- Keeps a coupler clear of the link behind it, at each of two hinge joints of a hand-sized demonstrator.
- Hinge pin: 14.6 mm, with 13.8 mm between its head and its retaining disc.
- That length also holds the coupler and the link, 5 mm each, and must keep some end play.
- A cable tie 1 mm thick lies across the front of one link, and the coupler sweeps over it.
- Both plates are 30 mm wide and have 15 mm holes. At one joint the coupler has a slot instead, 15 mm wide and 73 mm long, and the pin slides along it with the ring.
- Slow turning, dry, indoors. The coupler's offset push tilts the joint with up to 0.26 N m.
- 10 needed each year.

The pin leaves 13.8 − 10 = 3.8 mm between the plates. I fill 3 mm of it: 0.8 mm remains as play, and the coupler passes the tie with 2 mm in hand before any tilt.

The ring is 24 mm across, which gives a rubbing face round the pin, 4.5 mm wide on the plain side and 3.7 mm on the chamfered one, and steadies the joint against the offset push. Where the coupler has its slot, the ring spans it and bears on the plate at both sides. It stays 3 mm inside the edges of the plates. The 15 mm bore matches their holes, so the ring floats on the pin.

A steel washer would grind on printed plates. A solid print in PLA, flat on the bed, takes minutes. One face has its edges chamfered by 0.4 mm; the other is left as it comes off the bed.

The model, in CadQuery:

```python
"""Layer spacer."""

import cadquery as cq

LEAD_IN = 0.4  # chamfer on bores, pins and edges
LINK_HOLE_D = 15
SPACER_D = 24
SPACER_T = 3

spacer = (
    cq.Workplane("XY")
    .circle(SPACER_D / 2)
    .circle(LINK_HOLE_D / 2)
    .extrude(SPACER_T)
    .faces(">Z")
    .edges()
    .chamfer(LEAD_IN)
)

result = spacer
```
